Four small wheels drive a toy robot indoors, which makes 400,000 a year, and each is turned through its own gear teeth at about 310 rpm. Along its fixed 2 mm steel pin, measured from the inner bearing boss, the wheel has 8.7 mm to the outer boss; an acetal idler with 21 teeth of module 0.5, shifted by -0.2, runs 10.25 mm away with teeth from 0.7 to 3 mm, needs the wheel's help to stay on its pin, and must turn the wheel at 21/20 of its own speed; and a soft tyre 18 mm across and 4.5 mm wide, with a bore of 13.65 mm and a groove 14.65 mm across in its middle, stretched on by hand, sits centred at 5.75 mm. The tyre carries up to 18 N and the drive may put 21 mN m on one wheel, in grease and some dust.

One moulding does three jobs: gear, hub and rim. Nylon suits it, because it wears well against the acetal idler and on the steel pin.

The speed ratio asks for 20 teeth. They are shifted by +0.2 to match the idler, and are 2.7 mm wide, so they overlap its 2.3 mm at both ends. At 21 mN m on a 5 mm radius the teeth carry 4.2 N. With a form factor of 0.3 that is 4.2 / (2.3 x 0.5 x 0.3) = 12 MPa.

The rim is 14 mm across and starts 0.3 mm beyond the idler's teeth. It overhangs them and so helps to keep the idler on its pin.

A bead 15 mm across in the rim's middle locks into the tyre's groove. The parting line and gate lie on that bead, where the tyre hides them.

A 1.3 mm web joins rim and hub. The bore is 2.15 mm and runs the full 8.1 mm of the wheel, which keeps it from wobbling.

The part in build123d (millimetres):

```python
"""Wheel, along z from its inner end, which lies 0.2 mm beyond the inner boss's face. TYRE_X and WHEEL_X count from the robot's middle, with that face at 23."""

import math
from build123d import *

RIB = 1.3
RIB_SLOPE = math.tan(math.radians(0.7))  # draft of ribs and bosses
GAP = 0.1  # the teeth run so far into the rim, to be one solid with it
MODULE, SHIFT, BACKLASH = 0.5, 0.2, 0.04  # the play on the pins opens each mesh by 0.15
WHEEL_TEETH = 20
GEAR_BORE = 2.15
HUB_D = 4.2
TYRE_X = 26.5
TYRE_W = 4.5
RIM_D = 14
BEAD_D = 15
WHEEL_X = (23.2, 23.6, 26.3, 31.3)


def spot(axis, station, a, b):
    """A point at a station on an axis, with its two other coordinates in their usual order."""
    return Vector({"x": (station, a, b), "y": (a, station, b), "z": (a, b, station)}[axis])


def post(axis, at, d, small, large, slope=RIB_SLOPE):
    """A boss or core pin: d across at the station small, and widening by its draft toward large."""
    start, way = spot(axis, small, *at), spot(axis, large - small, 0, 0)
    if not slope:
        return Solid.make_cylinder(d / 2, way.length, Plane(start, z_dir=way))
    return Solid.make_cone(d / 2, d / 2 + slope * way.length, way.length, Plane(start, z_dir=way))


def hole(axis, at, d, start, end):
    return post(axis, at, d, start, end, 0)


def turned(axis, profile, arc=360):
    """A profile of (radius, station) turned about x, y or z, starting from the plane y = 0 (for y itself, z = 0)."""
    lay = {"x": lambda r, s: (s, 0, r), "y": lambda r, s: (r, s, 0), "z": lambda r, s: (r, 0, s)}[axis]
    return Solid.revolve(Face(Wire.make_polygon([lay(r, s) for r, s in profile])), arc, Axis((0, 0, 0), spot(axis, 1, 0, 0)))


def tip_radius(count, shift):
    return MODULE * (count / 2 + 1 + shift)


def teeth(count, shift, start, end):
    """A spur gear with 20 degree involute flanks, and a tooth on +x."""
    pressure = math.radians(20)
    base, root, tip = MODULE * count / 2 * math.cos(pressure), MODULE * (count / 2 - 1.25 + shift), tip_radius(count, shift) - 0.05 * (count < 10)

    def flank(radius, turn, way):
        roll = math.acos(min(base / radius, 1))
        half = (math.pi / 2 + 2 * shift * math.tan(pressure) - BACKLASH / MODULE) / count + math.tan(pressure) - pressure - math.tan(roll) + roll
        return Vector(radius * math.cos(turn + way * half), radius * math.sin(turn + way * half), start)

    low, edges = max(base, root), []
    for k in range(count):
        turn = 2 * math.pi * k / count
        for way in (-1, 1):
            edges.append(Edge.make_three_point_arc(*[flank(r, turn, way) for r in (low, (low + tip) / 2, tip)]))
            if low > root:
                edges.append(Edge.make_line(flank(root, turn, way), flank(low, turn, way)))
        edges += [Edge.make_line(flank(tip, turn, -1), flank(tip, turn, 1)), Edge.make_line(flank(root, turn, 1), flank(root, turn + 2 * math.pi / count, -1))]
    return Solid.extrude(Face(Wire(edges)), (0, 0, end - start))


def from_first(stations):
    return [x - stations[0] for x in stations]


def bore(length, d=GEAR_BORE):
    """A pin's bore, with a lead-in at each end."""
    return turned("z", [(0, -1), (d / 2 + 0.2, -1), (d / 2 + 0.2, 0), (d / 2, 0.2), (d / 2, length - 0.2), (d / 2 + 0.2, length), (d / 2 + 0.2, length + 1), (0, length + 1)])


def tyre_seat(start, end):
    """The rim's profile, with the bead that keeps the tyre on."""
    middle = TYRE_X + TYRE_W / 2 - WHEEL_X[0]
    return [(RIM_D / 2, start), (RIM_D / 2, middle - 1), (BEAD_D / 2, middle - 0.4), (BEAD_D / 2, middle + 0.4), (RIM_D / 2, middle + 1), (RIM_D / 2, end)]


_, face, rim, end = from_first(WHEEL_X)
web = rim + RIB
with BuildPart() as wheel:
    add([hole("z", (0, 0), HUB_D, 0, rim), teeth(WHEEL_TEETH, SHIFT, face, rim + GAP)])
    add(turned("z", [(0, rim), *tyre_seat(rim, end - 0.2), (RIM_D / 2 - 1.2, end - 0.2), (RIM_D / 2 - 1.4, web), (HUB_D / 2 + 0.2, web), (HUB_D / 2, end), (0, end)]))
    add(bore(end), mode=Mode.SUBTRACT)

result = wheel.part
```
